- Turns with the pole shaft of a circuit breaker and does two jobs: it blocks the closing latch while the poles are closed, and resets the trip actuator as they open.
- Datum: the shaft's axis. Angles run from the rear (0°) upward; x is to the right of the breaker's middle.
- Shaft: 16 mm. From open to closed it turns 53° toward smaller angles.
- Closed: the latch's back face stands 29.1 mm from the axis at 239°, square to the radius, x = -35.2 to -30.2. It pushes toward the axis with about 85 N.
- Open: a reset lever's round toe, radius 3.5, is centred at 31.5 mm and 129°, x = -33.1 to -28.1. It takes up to 140 N.
- Free space: x = -43.5 to -28.
- 4,000 a year.

Both neighbours overlap between x = -33.1 and -30.2, so one flat plate reaches them both. It is 4 mm of S235, cut by laser, welded to the shaft through a 16.1 mm hole and then zinc-plated with it.

The prop ends in a 5 mm radius centred 24 mm from the axis. It reaches 29.0 mm and leaves 0.1 mm to the latch. The latch pushes along the radius, so the prop is only compressed and does not try to turn the shaft. With the poles open it stands 53° further round, at 292°, and leaves the latch free.

The reset finger is 7 mm wide, with its round end 26 mm out at 120°. There it just touches the toe when the poles are fully open. At 140 N, on at most 14 mm from the 24 mm hub, the stress is 1960 / (4 x 7² / 6) = 60 MPa.

The model, in CadQuery:

```python
"""Interlock lever. Closed, its prop stands over the closing latch; opening, its finger resets the trip actuator.

Drawn with the poles open. From the shaft's axis x runs to the rear and y up; z runs to the right from the plate's left face,
which stands 34.7 mm left of the breaker's middle.
"""

from math import acos, atan2, cos, degrees, radians, sin
import cadquery as cq

O = cq.Vector(0, 0)
JOINT = 140
PIVOT = cq.Vector(JOINT, 100)
CARRIER_SWING = 16
LUG = cq.Vector(-26.5, 77.5)


def polar(r, angle):
    return cq.Vector(r * cos(radians(angle)), r * sin(radians(angle)))


def heading(v):
    return degrees(atan2(v.y, v.x))


def turned(v, angle):
    return polar(v.Length, heading(v) + angle)


def knee(a, ra, b, rb, side):
    """Where a link of length ra from a meets one of length rb from b; side 1 is left of the way from a to b."""
    d = (b - a).Length
    return a + polar(ra, heading(b - a) + side * degrees(acos((ra * ra + d * d - rb * rb) / (2 * ra * d))))


SHAFT = cq.Vector(72, 160)
SHAFT_D = 16
CRANK_R = 22
CRANK_T = 4
POLE_LINK = 23.3
LUG_OPEN = PIVOT + turned(LUG, CARRIER_SWING)
CRANK_PIN = knee(SHAFT, CRANK_R, LUG_OPEN, POLE_LINK, 1)
SHAFT_SWING = heading(CRANK_PIN - SHAFT) - heading(knee(SHAFT, CRANK_R, PIVOT + LUG, POLE_LINK, 1) - SHAFT)
PROP = 24
PROP_WAY = 239
RESET_PIVOT = cq.Vector(55, 196)
RESET_TOE = polar(12, 256)
RESET_FINGER = knee(SHAFT, 26, RESET_PIVOT + RESET_TOE, 7, -1)


def arm(a, ra, b, rb):
    """A plate CRANK_T thick: two circles and the straight flanks between them."""
    way, spread = heading(b - a), degrees(acos((ra - rb) / (b - a).Length))
    p, q, r, s = a + polar(ra, way + spread), a + polar(ra, way - spread), b + polar(rb, way - spread), b + polar(rb, way + spread)
    return (
        cq.Workplane("XY")
        .moveTo(p.x, p.y)
        .threePointArc(a - polar(ra, way), q)
        .lineTo(r.x, r.y)
        .threePointArc(b + polar(rb, way), s)
        .close()
        .extrude(CRANK_T)
    )


lever = (
    cq.Workplane("XY")
    .circle(12)
    .extrude(CRANK_T)
    .union(arm(O, 7, polar(PROP, PROP_WAY + SHAFT_SWING), 5))
    .union(arm(O, 3.5, RESET_FINGER - SHAFT, 3.5))
    .faces(">Z")
    .workplane(origin=(0, 0, 0))
    .hole(SHAFT_D + 0.1)
)

result = lever
```
